A clamping jaw opens about this bar, which also holds the jaw down at the rear while a torch grip is squeezed. 400 are needed a year.

Requirements, from the middle of the bar's axis (x along it, z up):
- It turns by hand in two fixed plates, each 4.76 mm thick with a 6 H7 hole. Their inner faces are at x = ±30.25. The plates go on from the ends and must never be pinched, but the bar must stay in.
- Two upright sleeves stand on it at x = ±15. Their feet are 5.92 mm across and end at z = 4. An M3 screw comes down through each sleeve and ends at z = −0.2.
- Each sleeve pulls up with 875 N, through its screw.
- Weld spatter and grinding dust; greased at assembly.

The two pulls bend the bar between its plates: 875 N × 17.6 mm = 15.4 N m. A 12 mm round bar, cut by the sleeves' seats and screw holes, keeps a section modulus of about 88 mm³, so the stress is 175 MPa. 42CrMo4 tempered to 800 MPa carries that easily and can be turned as bought.

The journals are 5.95 mm, for a greased running fit in the 6 mm holes. Their shoulders stand 0.25 mm inside the plates and their ends 0.25 mm outside. An M4 button screw in each tapped end therefore tightens against the bar and leaves the plate free.

After turning, two M3 holes are tapped through, each with a 6 mm counterbore 2 mm deep. The counterbore's floor is the sleeve's seat at z = 4, and its wall keeps the foot from sliding sideways. The screw finds 4.2 mm of thread below the seat.

The model, in build123d:

```python
"""Hinge bar."""

from build123d import *

PLATE_T = 4.76
SPAN = 60.5  # between the side plates
OUTER_X = SPAN / 2 + PLATE_T
BAR_D = 12
EYE_R = BAR_D / 2
JOURNAL_D = 5.95  # greased where it turns
END_PLAY = 0.25  # at each face of each plate
BAR_CHAMFER = 0.3
END_THREAD, END_PITCH = 4, 0.7
END_SCREW_L = 10
END_CORE = END_THREAD - END_PITCH
TAP_LEAD = 2.5 * END_PITCH  # of a form C tap
THREAD_SPARE, DRILL_SPARE = 1.25, 1.5  # full thread past the screw's tip, and hole past the tap
DRILL_POINT = 0.3  # of the drill's diameter, at 118 degrees
LINK_X = 15
LINK_THREAD = 3
SLEEVE_THREAD = 6
SLEEVE_SEAT = 4
TAPPED = END_SCREW_L + THREAD_SPARE + TAP_LEAD
TURNING_ENDS = (SPAN / 2 - END_PLAY, OUTER_X + END_PLAY, JOURNAL_D, TAPPED)


def bar_profile(shoulder, end, diameter, tapped):
    """Half section of the bar, with a journal and a tapped hole at each end."""
    journal, thread, core = diameter / 2, END_THREAD / 2, END_CORE / 2
    floor = end - tapped - DRILL_SPARE
    side = [
        (floor - DRILL_POINT * END_CORE, 0),
        (floor, core),
        (end - tapped, core),
        (end - tapped, thread),
        (end, thread),
        (end, journal - BAR_CHAMFER),
        (end - BAR_CHAMFER, journal),
        (shoulder, journal),
        (shoulder, BAR_D / 2),
    ]
    with BuildSketch() as profile:
        Polygon(*side, *[(-x, r) for x, r in reversed(side)], align=None)
    return profile.sketch


with BuildPart() as bar:
    revolve(bar_profile(*TURNING_ENDS), Axis.X)
    with Locations((-LINK_X, 0, EYE_R), (LINK_X, 0, EYE_R)):
        CounterBoreHole(LINK_THREAD / 2, SLEEVE_THREAD / 2, EYE_R - SLEEVE_SEAT, BAR_D)

result = bar.part
```
